In the large joints of a robot arm this piece links the turning bearing ring to the next link. Datum: the ring's face, z toward the link.

The ring has a 40 mm bore and twelve M10 threads on a 112 mm circle; an O-ring of 128 mm bore lies in its face. The fixed outer ring stands back by only 1 mm. The link has a 184 mm bore that ends in a ledge at z 18. It is held by 24 radial M6 countersunk screws at z 10, which reach almost 9 mm inside the bore, and a 5 mm dowel in the ledge at radius 86.5, midway between two of the screws.

A cable tube, 20 mm outside and 16 inside at its end, runs back through the joint and turns with this piece. If the brake drops, 2,560 N m pass through. Two per robot, 300 a year.

Torque goes through the M10 screws, of class 12.9, by friction: 12 × 36 kN × 0.15 × 0.056 m = 3,600 N m, enough for 2,560. But 36 kN under a 16 mm head with an 11 mm hole is about 340 MPa. That would crush 6061 aluminium, so the flange is C45, turned and blackened.

It is a disc of 183.9 × 18 mm that fills the link's bore. A hub of 39.96 centres it in the bearing ring. The M10 heads sink into wells 10.5 mm deep, so the link's face stays clear. The 24 radial M6 threads are 10.5 mm deep and end well outside those wells. The dowel's hole is 5.05 mm, for easy assembly.

The cable tube is pressed into a 20 mm seat, 15 mm long, against a shoulder with the tube's own 16 mm bore. Its edge is chamfered where cables come out. A dish, 90 mm across and 6 deep, gives them room to bend.

CAD program (build123d, mm):

```python
"""Output flange L. z = 0 is the ring's face, but z points into the ring here: the link lies at negative z."""

import math
from collections import namedtuple
from functools import cache
from build123d import *

FOAM_T = 2
SEAM = 1  # between a housing's face and the mouth of the next link
PLAY = 0.1
SLIP = 0.04
BOARD_T = 1.6


class Sizes:
    def __init__(self, **sizes):
        vars(self).update(sizes)


BIG = Sizes(
    tag="big", turns=7, flange=8, bearing=(45, 58, 7), ring=49.5, seal=(45, 55, 4), hub=72, bore=24, nose=40, step=48.5, collar=57, rotor=50, tail=37, groove=2.5,
    tube=(22, 3), tail_bearing=(20, 27, 4), brake=(92, 20), disc=72, brake_r=41, drive=(114, 136), sink=68, slot=20,
    post_r=62.5, post_m=4, post_af=7, screw=30, board_hole=29, terminal=(9, 6), phases=4.4)
SPIGOT = 2
SHIELD_T = 10
SPRING_GAP = 1
HEAD_GAP = 1.4


def joint_size(**sizes):
    """A joint along its axis: z = 0 is the housing's face, the output lies below it and the cap above."""
    j = Sizes(**sizes)
    m = j.motor
    j.teeth_end = j.teeth_z + j.teeth_w
    j.flange_z = j.teeth_end + SPIGOT
    j.land_z = j.flange_z + m.flange
    j.seal_z = j.land_z - m.bearing[2] - SPRING_GAP - 2 - m.seal[2]
    j.stack_z = j.land_z + m.turns + 1
    j.shield_z = j.stack_z + j.stack + m.turns + 3
    j.brake_z = j.shield_z + SHIELD_T
    j.board_z = j.brake_z + m.brake[1] + 10
    j.rings_z = j.board_z - HEAD_GAP
    j.boss_z = j.board_z + BOARD_T + j.cap_post
    j.lip = j.d - 2 * j.band_t
    j.throat = j.socket - 2 * j.ledge
    j.rim_z = j.length - j.crown[1] - FOAM_T - j.d / 2 * math.tan(math.radians(j.slant))
    return j


LARGE = joint_size(
    tag="L", motor=BIG, d=204, wall=7, length=224, crown=(31, 16), slant=26, dimple=50, band=18, band_t=2.5, reach=134, blend=12,
    socket=184, ledge=11, dowel=5, radial=(6, 16), count=24, seat=190, land_t=19, land_id=164, ring_count=24, ring_pcd=176, ring_screw=(6, 110),
    race_id=40, race_d=141, race_w=24, out_pcd=112, out_screw=(10, 25), gear=58, ratio=160, pitch_d=147.3, teeth_z=69, teeth_w=25, cup_z=20, cup=(93, 46, 6, 68), cup_screw=(14, 25),
    cup_dowel=(8, 16, 78), register=158, gear_seal=(162, 1.5), out_seal=(128, 1.5), casing=160, stator=140, air_gap=104, stack=35, cap_post=15, low_rib=111)
G18, G14 = 9.728, 13.157  # G1/8 and G1/4 pipe threads
PITCH = {3: 0.5, 4: 0.7, 5: 0.8, 6: 1, 8: 1.25, 10: 1.5, 12: 1.75, 14: 2, 20: 2.5, G18: 0.907, G14: 1.337}
TAP_DRILL = {3: 2.5, 4: 3.3, 5: 4.2, 6: 5, 8: 6.8, 10: 8.5, 12: 10.2, 14: 12, 20: 17.5, G18: 8.8, G14: 11.8}
CLEAR = {3: 3.4, 4: 4.5, 5: 5.5, 6: 6.6, 8: 9, 10: 11, 12: 13.5, 14: 15.5, 20: 22}
HEAD = {3: 5.5, 4: 7, 5: 8.5, 6: 10, 8: 13, 10: 16, 12: 18, 14: 21}
SUNK = 0.3  # a countersunk head lies this far under the face
POINT = 0.3  # a drill's point, in diameters
Z = Vector(0, 0, 1)
Drilled = namedtuple("Drilled", "at along d depth through tap thread sink well ream pitch", defaults=(True, 0, 0, 0, None, False, 0))


def clearance(at, along, m, depth, head=None):
    sink = round(2.24 * m + 2 * SUNK, 2) if head == "sunk" else 0
    return Drilled(Vector(at), along, CLEAR[m], depth, sink=sink, well=(HEAD[m] + 1, m + 0.5) if head == "well" else None)


def tapped(at, along, m, thread, through=False, fine=0):
    pitch = fine or PITCH[m]
    return Drilled(Vector(at), along, m - fine if fine else TAP_DRILL[m], thread + (0 if through else 2 * pitch), through, m, thread, pitch=pitch)


def reamed(at, along, d, depth, through=False):
    return Drilled(Vector(at), along, d, depth, through, ream=True)


def polar(r, angle, z=0):
    return Vector(r * math.cos(math.radians(angle)), r * math.sin(math.radians(angle)), z)


def circle(d, count, z=0, start=0):
    return [polar(d / 2, start + 360 * k / count, z) for k in range(count)]


def chamfered(points):
    """A closed outline of (u, v) or (u, v, chamfer) as plain corners."""
    corners = []
    for before, here, after in zip(points[-1:] + points[:-1], points, points[1:] + points[:1]):
        if not any(here[2:]):
            corners.append(tuple(here[:2]))
            continue
        for other in (before, after):
            share = here[2] / math.dist(here[:2], other[:2])
            corners.append(tuple(a + (b - a) * share for a, b in zip(here[:2], other[:2])))
    return corners


def section(points, plane=Plane.XZ):
    """The face inside an outline; on the default plane, a half section (r, z) to revolve about Z."""
    return Face(Wire.make_polygon([plane.from_local_coords(p) for p in chamfered(points)]))


@cache
def cutter(d, depth, through, tap, thread, sink, well):
    end, lead = depth + 0.8 * through, -0.8
    if sink:
        side = [(sink / 2 - lead, lead), (d / 2, (sink - d) / 2), (d / 2, end)]
    elif well:
        side = [(well[0] / 2, lead), (well[0] / 2, well[1]), (d / 2, well[1]), (d / 2, end)]
    elif tap:
        side = [(tap / 2, lead), (tap / 2, end)] if through else [(tap / 2, lead), (tap / 2, thread), (d / 2, thread), (d / 2, end)]
    else:
        side = [(d / 2, lead), (d / 2, end)]
    return Solid.revolve(section([(0, lead), *side, (0, end + (0 if through else POINT * d))]), 360, Axis.Z)


def drill(holes):
    """Cuts the holes into the part being built."""
    add([cutter(*h[2:9]).moved(Plane(h.at, z_dir=h.along).location) for h in holes], mode=Mode.SUBTRACT)


def turned(profile, holes=()):
    with BuildPart() as piece:
        revolve(section(profile), Axis.Z)
        if holes:
            drill(holes)
    return piece.part


def radial_angles(j):
    return [360 * (k + 0.5) / j.count for k in range(j.count)]


def radial_z(j):
    return -SEAM - j.band / 2


def dowel_at(j):
    return Vector(j.socket / 2 - j.ledge / 2, 0, -j.band)


def spigot_holes(j):
    m, length = j.radial
    thread = length - (j.lip - j.socket) / 2 + 2 * PITCH[m]
    return [*(tapped(polar(j.socket / 2, a, radial_z(j)), -polar(1, a), m, thread) for a in radial_angles(j)), reamed(dowel_at(j), Z, j.dowel + 0.05, j.dowel + 1)]


def spigot_d(j):
    return j.socket - PLAY


FLANGE_HUB = 6
OUT_COUNT = 12


def tube_floor(j):
    return -j.band / 2


def tube_bore(m):
    return m.tube[0] - 2 * m.tube[1]


def flange_profile(j):
    m, r, hub = j.motor, spigot_d(j) / 2, (j.race_id - SLIP) / 2
    dish, seat, bore = (j.out_pcd - HEAD[j.out_screw[0]]) / 2 - 3, m.tail_bearing[0] / 2, tube_bore(m) / 2
    return [(dish, -j.band, 0.5), (r, -j.band, 0.8), (r, 0, 0.5), (hub, 0), (hub, FLANGE_HUB, 0.5), (seat, FLANGE_HUB, 0.5), (seat, tube_floor(j)),
            (bore, tube_floor(j)), (bore, tube_floor(j) - 3, 1.5), (dish, tube_floor(j) - 3)]


def out_points(j, z):
    return circle(j.out_pcd, OUT_COUNT, z)


def flange_holes(j):
    return [clearance(p, Z, j.out_screw[0], j.band, "well") for p in out_points(j, -j.band)]


j = LARGE

result = turned(flange_profile(j), flange_holes(j) + spigot_holes(j))
```
